- Guides the wrist's cables through a hollow reducer whose input shaft spins at up to 4700 rpm round them.
- Datum: the reducer's output face, z toward the forearm.
- Forearm wall: bore Ø13 from z 2 to 9, with a pocket of Ø22 from z 0 to 2 on the reducer side. The part is fixed here and turns with the forearm.
- Spinning bore: Ø14, from z 1 back to the belt wheel's end at z −62. Screw heads stand 3 mm beyond that.
- Cables: two bundles, 4.8 and 4.5 mm thick, side by side. They twist ±180° and bend away sharply at the forearm end.
- Fitted from the forearm side, by hand. Dry, indoors, 300 a year.

The two bundles need 9.3 mm side by side and the spinning bore is 14 mm, so every tenth counts. I make the tube Ø12.8 outside, 0.6 mm clear of the shaft all round, and 10.5 mm inside. The wall is then 1.15 mm.

The sleeve is held only in the forearm's wall. There it is Ø13.1 in a 13 mm bore, and a bead of Ø13.4 snaps out into the pocket, which keeps it in if the press creeps. A flange of Ø18 stops it on the forearm side. The mouth there opens to 13.5 mm, because the cables turn off at that end.

The tube runs back to z −68, 6 mm past the wheel, so the wires also clear the screw heads.

Acetal is slippery to the braid and does no harm if it touches the shaft. The sleeve is drilled and turned from bar.

The part in build123d (millimetres):

```python
"""Roll sleeve."""

from collections import namedtuple
from build123d import *

Hollow = namedtuple("Hollow", "outside flange bolt_circle bolts body depth face bore shaft hub hub_circle hub_thread input input_circle")
HOLLOW_14 = Hollow(70, 7, 64, 8, 54, 26.5, 19, 14, 18, 45, 34, 3, 27, 20.5)
INPUT_STUB = 6
J4_WHEEL = 10.5
J4_WALL = 9
PRESS, BEAD = 0.1, 0.2  # plastic in aluminium; a bead snaps out behind the wall and holds when the press has crept


def sleeve_profile(unit, wall, wheel):
    outside, end = (unit.bore - 1) / 2, -unit.face - unit.depth - INPUT_STUB - wheel - 6
    tube, inside, seat = outside - 0.1, outside - 1.25, outside + PRESS / 2
    return [(inside, end + 0.6), (inside + 0.6, end), (tube, end), (tube, 0.3), (outside + BEAD, 1.3), (outside + BEAD, 1.8), (seat, 1.8), (seat, wall), (outside + 2.5, wall), (outside + 2.5, wall + 2), (inside + 1.5, wall + 2), (inside, wall + 0.5)]


profile = sleeve_profile(HOLLOW_14, J4_WALL, J4_WHEEL)

with BuildPart() as body:
    with BuildSketch(Plane.XZ) as section:
        Polygon(*[point[:2] for point in profile], align=None)
        for radius, height, rounding in (point for point in profile if len(point) == 3):
            fillet(section.vertices().sort_by_distance((radius, height))[0], rounding)
    revolve(axis=Axis.Z)

result = body.part
```
